- Link between the shoulder and elbow joints of a robot arm; it houses both drives.
- Datum: shoulder axis, and the seam plane x = 0 where this part begins. The neighbouring links stop 0.6 mm short of it. The elbow axis is parallel, 400 mm along and 50 mm aside.
- Shoulder drive: 110 mm pilot, seated at x = 3.5; twelve M4 screws on a 102 mm circle. Elbow drive: 94 mm pilot, also at 3.5; eight M4 screws on an 86 mm circle.
- The screws take twelve of sixteen and eight of twelve equal places. Measured from the shoulder-to-elbow direction toward the side to which the elbow is offset, the free places lie at 11.25° and 15°, and every 90° from there. A 3 mm dowel on each circle sets the drive's angle: at 270° for the shoulder, at 90° for the elbow.
- Behind the seats the drives are 93 and 77 mm across up to x = 42, then 68 mm, with boards near x = 73.
- The seams are 120 and 106 mm across. Between them, stay on the positive side of x = 0. Each seam holds a lip seal, 116 and 102 mm across, in a rebate 1.4 mm deep.
- A light cover takes over at x = 60. It carries no load. Ten M3 screws hold it, about 5.5 mm inside its edge.
- Wires run between the two boards.
- Load at rest: 137 N m bending, 30 N m twist; in a hard stop up to 333 and 157 N m.
- Quantity: 300 a year.

The cover carries nothing, so this casting alone must resist the twist. An open trough with 4 mm walls, 94 mm wide and 43 mm deep, would wind up about 5° over 250 mm under 30 N m. A 6 mm web along the cover's plane closes the section and brings that down to a few hundredths of a degree. Bending gives about 8 MPa.

It is sand cast in A356 with the web up. The core rests in four prints: the two seats and two openings in the web, 98 and 84 mm across. The same openings let brakes and boards through to the cover's side, where they can be serviced. The web also gives the wires a flat floor to be tied to.

Each drive seats on a ledge 9 mm thick. A plain ledge would leave the drive with nothing to hold it, so the twelve and eight M4 threads go right through, and a reamed hole 3.05 mm wide and 4.5 mm deep takes each dowel. To match the cover, ten M3 threads go right through the 6 mm web. Both seats face the same way and are cut in one set-up, which keeps the two axes parallel.

The part in CadQuery (millimetres):

```python
"""Upper arm. Here x starts at the robot arm's middle plane, so the brief's seam plane x = 0 lies at x = 52; z runs from shoulder to elbow."""

import math
import cadquery as cq

UPPER_ARM = 400
ELBOW_OFFSET = 50
WALL = 4  # castings
SEAM_GAP = 0.6
HUB_TAPER, CAP_TAPER = 1.3, 2.5  # degrees, on the two sides of a barrel's widest line
ARM_SEAM = 52  # from the arm's middle plane to the seams of axes 2 and 3
ARM_SPLIT, ARM_SIDE = 112, 158  # the upper arm's cover: its rim and its crown
SHOULDER_D, ELBOW_D = 120, 106


class Barrel:
    def __init__(self, y, z, d, seam, widest, crown, edge):
        self.y, self.z, self.d = y, z, d
        self.seam, self.widest, self.crown, self.edge = seam, widest, crown, edge


class Link:
    def __init__(self, barrels, rows, blend):
        self.barrels, self.rows, self.blend = barrels, rows, blend


UPPER = Link((Barrel(0, 0, SHOULDER_D, ARM_SEAM, ARM_SPLIT, ARM_SIDE, 28), Barrel(ELBOW_OFFSET, UPPER_ARM, ELBOW_D, ARM_SEAM, ARM_SPLIT, ARM_SIDE, 28)),
             ((0, 0, 46, 40, 104), (50, 0, 50, 44, 108), (110, 0, 45, 44, 100), (190, -2, 43, 43, 94), (270, -2, 44, 43, 94),
              (340, 16, 51, 45, 100), (UPPER_ARM, ELBOW_OFFSET, 48, 40, 88)), 24)
SECTION_POINTS, SECTION_STEP = 32, 13
ARM_WEB = 6  # closes the upper arm's section under its cover
COVER_SCREW_INSET = 5.5


def tan(degrees):
    return math.tan(math.radians(degrees))


def polar(radius, degrees):
    return radius * math.cos(math.radians(degrees)), radius * math.sin(math.radians(degrees))


def row_at(rows, z):
    """The limb's ellipse at z, on a smooth curve through its rows."""
    k = max([0] + [i for i in range(len(rows) - 1) if rows[i][0] <= z])
    before, a, b, after = rows[max(k - 1, 0)], rows[k], rows[k + 1], rows[min(k + 2, len(rows) - 1)]
    h = b[0] - a[0]
    t = (z - a[0]) / h
    return [(1 + 2 * t) * (1 - t) ** 2 * a[i] + t * t * (3 - 2 * t) * b[i]
            + h * t * (1 - t) * ((1 - t) * (b[i] - before[i]) / (b[0] - before[0]) - t * (after[i] - a[i]) / (after[0] - a[0])) for i in range(1, 5)]


def height_over(link, x, y, z):
    """How far a point lies outside the link's skin."""
    first = link.barrels[0]
    along = min(max(z, link.rows[0][0]), link.rows[-1][0])
    middle, inward, outward, depth = row_at(link.rows, along)
    reach = inward if (x - first.widest) * (first.seam - first.widest) > 0 else outward
    far = (math.hypot((x - first.widest) / reach, 2 * (y - middle) / depth, (z - along) / outward) - 1) * outward
    for b in link.barrels:
        way = math.copysign(1, b.crown - b.seam)
        past = (x - b.widest) * way
        radius = b.d / 2 + abs(b.widest - b.seam) * tan(HUB_TAPER) - abs(past) * tan(CAP_TAPER if past > 0 else HUB_TAPER)
        u, v = math.hypot(y - b.y, z - b.z) - radius + b.edge, (x - b.crown) * way + b.edge
        barrel = math.hypot(max(u, 0), max(v, 0)) + min(max(u, v), 0) - b.edge
        blend = 3 + link.blend * math.tanh(abs(x - b.seam) / 14)  # runs out toward the seam, which stays round
        far = min(far, barrel) - max(blend - abs(far - barrel), 0) ** 3 / (6 * blend ** 2)
    return far


def section_planes(link):
    """Planes (x, z, direction in XZ) square to the limb, which fan round each crotch until they lie in the barrel's seam."""
    middle, fans = (link.rows[0][0] + link.rows[-1][0]) / 2, []
    for b in link.barrels:
        way, side = math.copysign(1, middle - b.z), math.copysign(1, b.crown - b.seam)
        z, angle, fan = b.z + way * (b.d / 2 + 12), 90, []
        turns = [1] * 16 + [0.9, 0.7, 0.5, 0.3, 0.1, 0]
        for turn in turns:
            fan.append((b.seam, z, side * polar(1, angle)[0], -way * polar(1, angle)[1]))
            z, angle = z + way * SECTION_STEP * (1 - turn) ** 1.5, angle - 90 * turn / sum(turns)
        fans.append(fan)
    x, start, side, _ = fans[0][-1]
    last = fans[1][::-1]
    count = round(abs(last[0][1] - start) / SECTION_STEP)
    return fans[0] + [(x, start + (last[0][1] - start) * k / count, side, 0) for k in range(1, count)] + last


def quarters(points):
    """Four splines that run smoothly into each other round a ring of points."""
    n, ring = len(points) // 4, points * 2
    leads = [(ring[k + 1] - ring[k - 1]) * (2 / 3) - (ring[k + 2] - ring[k - 2]) * (1 / 12) for k in range(0, 5 * n, n)]
    return [cq.Edge.makeSpline(ring[k * n:k * n + n + 1], tangents=[lead * (1 / pace) for lead in leads[k:k + 2]],
                               parameters=[pace * i for i in range(n + 1)], scale=False)
            for k, pace in enumerate((1, 2, 1, 2))]


def link_skin(link, wall=0):
    """The link's outer body, or with a wall the room in it, as one loft from seam to seam."""
    wires, u, y = [], link.barrels[0].d / 2 + 12, link.barrels[0].y
    for x0, z0, dx, dz in section_planes(link):
        def reach(du, dy):
            near, far = 0, 130
            for _ in range(18):
                r = (near + far) / 2
                p = (x0 + (u + r * du) * dx, y + r * dy, z0 + (u + r * du) * dz)
                h = height_over(link, *p)
                slope = math.hypot(*(height_over(link, *(c + 0.1 * (i == k) for i, c in enumerate(p))) - h for k in range(3))) / 0.1 if -2 * wall < h < 0 else 1
                near, far = (r, far) if h + wall * slope < 0 else (near, r)
            return near
        for _ in range(3):
            out, back, left, right = reach(1, 0), reach(-1, 0), reach(0, 1), reach(0, -1)
            u, y = u + (out - back) / 2, y + (left - right) / 2
        points = []
        for k in range(SECTION_POINTS):
            du, dy = polar(1, 45 + 360 * k / SECTION_POINTS)
            du *= (out + back) / (left + right)
            r = reach(du, dy)
            points.append(cq.Vector(x0 + (u + r * du) * dx, y + r * dy, z0 + (u + r * du) * dz))
        wires.append(cq.Wire.assembleEdges(quarters(points)))
    return cq.Workplane(obj=cq.Solid.makeLoft(wires))


def beyond(shift=0):
    """All that lies on the cover's side of its rim."""
    return cq.Workplane("XY").box(250, 400, 610, centered=(False, True, False)).translate((ARM_SPLIT + shift, 0, -110))


PIN_D, PIN_L, PIN_PLAY = 3, 8, 0.05  # the dowels that clock each joint
SEAT_LEAD_IN = 0.6
LEDGE_T = 9
SEAM_SEAL_H = 2
SEAM_LIP = 2


class Bolts:
    def __init__(self, pcd, count, m):
        self.pcd, self.count, self.m = pcd, count, m


class Size:
    """A cartridge, named by the size of its strain wave gear."""
    def __init__(self, d, neck, case_bolts):
        self.d, self.neck, self.case_bolts = d, neck, case_bolts


S32 = Size(d=110, neck=93, case_bolts=Bolts(102, 16, 4))
S25 = Size(d=94, neck=77, case_bolts=Bolts(86, 12, 4))


class Mount:
    def __init__(self, size, place, depth, seam_d):
        self.size, self.place, self.depth, self.seam_d = size, place, depth, seam_d


MOUNTS = (Mount(S32, cq.Plane((ARM_SEAM + 3.5, 0, 0), (0, 0, -1), (-1, 0, 0)), 3.5, SHOULDER_D),
          Mount(S25, cq.Plane((ARM_SEAM + 3.5, ELBOW_OFFSET, UPPER_ARM), (0, 0, 1), (-1, 0, 0)), 3.5, ELBOW_D))
COVER_SCREW_D, COVER_SCREW_PITCH = 3, 0.5
CAST_STOCK = 2
ARM_OPENINGS = (98, 84)


def disc(mount, d, z0, z1):
    return cq.Workplane(mount.place).workplane(offset=z0).circle(d / 2).extrude(z1 - z0)


def ledge(mount):
    """The cast ring on which a cartridge is seated."""
    return (cq.Workplane(mount.place).workplane(offset=-LEDGE_T)
            .circle((mount.seam_d + 4) / 2).circle((mount.size.neck + 1 - 2 * CAST_STOCK) / 2)
            .extrude(LEDGE_T + mount.depth + 1))


def cartridge_seat(mount):
    """Diameter and floor of the bores at a seam: seal rebate, pilot, and the way through the ledge."""
    return (mount.seam_d - 2 * SEAM_LIP, mount.depth + SEAM_GAP - SEAM_SEAL_H), (mount.size.d, 0), (mount.size.neck + 1, -LEDGE_T - 0.5)


def lead_in(mount):
    """The chamfer at the mouth of the pilot's bore."""
    mouth, r = cartridge_seat(mount)[0][1], mount.size.d / 2
    return cq.Workplane(obj=cq.Solid.makeCone(
        r - 0.2, r + SEAT_LEAD_IN + 0.2, SEAT_LEAD_IN + 0.4,
        pnt=mount.place.toWorldCoords((0, 0, mouth - SEAT_LEAD_IN - 0.2)), dir=mount.place.zDir))


def bore_cartridge_seat(part, mount):
    part = part.cut(disc(mount, mount.seam_d + 20, mount.depth, mount.depth + 10))
    for d, floor in cartridge_seat(mount):
        part = part.cut(disc(mount, d, floor, mount.depth + 1))
    return part.cut(lead_in(mount))


def upper_arm_room():
    room = link_skin(UPPER, WALL).cut(beyond(-ARM_WEB))
    for mount in MOUNTS:
        room = room.cut(ledge(mount))
    return room


def rim_screws(link, x, rays):
    """Screw places (y, z) just inside the skin, each on a ray (y, z, angle) in the rim's plane."""
    places = []
    for y, z, angle in rays:
        dy, dz = polar(0.5, angle)
        while height_over(link, x, y + 2 * COVER_SCREW_INSET * dy, z + 2 * COVER_SCREW_INSET * dz) < -0.3:
            y, z = y + dy, z + dz
        places.append((round(y, 1), round(z, 1)))
    return places


COVER_SCREWS = rim_screws(UPPER, ARM_SPLIT, [(0, z, a) for z in (0, 105, 230) for a in (0, 180)]
                          + [(12, 330, -25), (12, 330, 155), (ELBOW_OFFSET, UPPER_ARM, 10), (ELBOW_OFFSET, UPPER_ARM, 140)])


def cover_screw_hole():
    """A tapped hole with its core drill's tip, down from x = 0."""
    r, depth = COVER_SCREW_D / 2, ARM_WEB + 1  # runs out below the web
    core, drilled = r - COVER_SCREW_PITCH / 2, depth + 2 * COVER_SCREW_PITCH
    return (cq.Workplane("XY")
            .polyline([(0.5, 0), (0.5, r), (-depth, r), (-depth, core), (-drilled, core), (-drilled - core * tan(20), 0)])
            .close().revolve(360, (0, 0, 0), (1, 0, 0)))


arm = link_skin(UPPER).cut(beyond()).cut(upper_arm_room())
for mount, barrel, opening in zip(MOUNTS, UPPER.barrels, ARM_OPENINGS):
    arm = arm.cut(cq.Workplane("YZ", origin=(ARM_SPLIT + 1, barrel.y, barrel.z)).circle(opening / 2).extrude(-ARM_WEB - 1.5))
    arm = bore_cartridge_seat(arm, mount)

screw_hole = cover_screw_hole()
for y, z in COVER_SCREWS:
    arm = arm.cut(screw_hole.translate((ARM_SPLIT, y, z)))

for mount in MOUNTS:
    bolts = mount.size.case_bolts
    places = [polar(bolts.pcd / 2, 360 * (k + 0.5) / bolts.count) for k in range(bolts.count)
              if k % (bolts.count // 4)]  # four places on each circle stay free
    arm = arm.cut(cq.Workplane(mount.place).workplane(offset=0.5).pushPoints(places).circle(bolts.m / 2).extrude(-LEDGE_T - 0.8))
    arm = arm.cut(cq.Workplane(mount.place).workplane(offset=0.5).center(0, bolts.pcd / 2)
                  .circle((PIN_D + PIN_PLAY) / 2).extrude(-PIN_L / 2 - 1))

result = arm
```
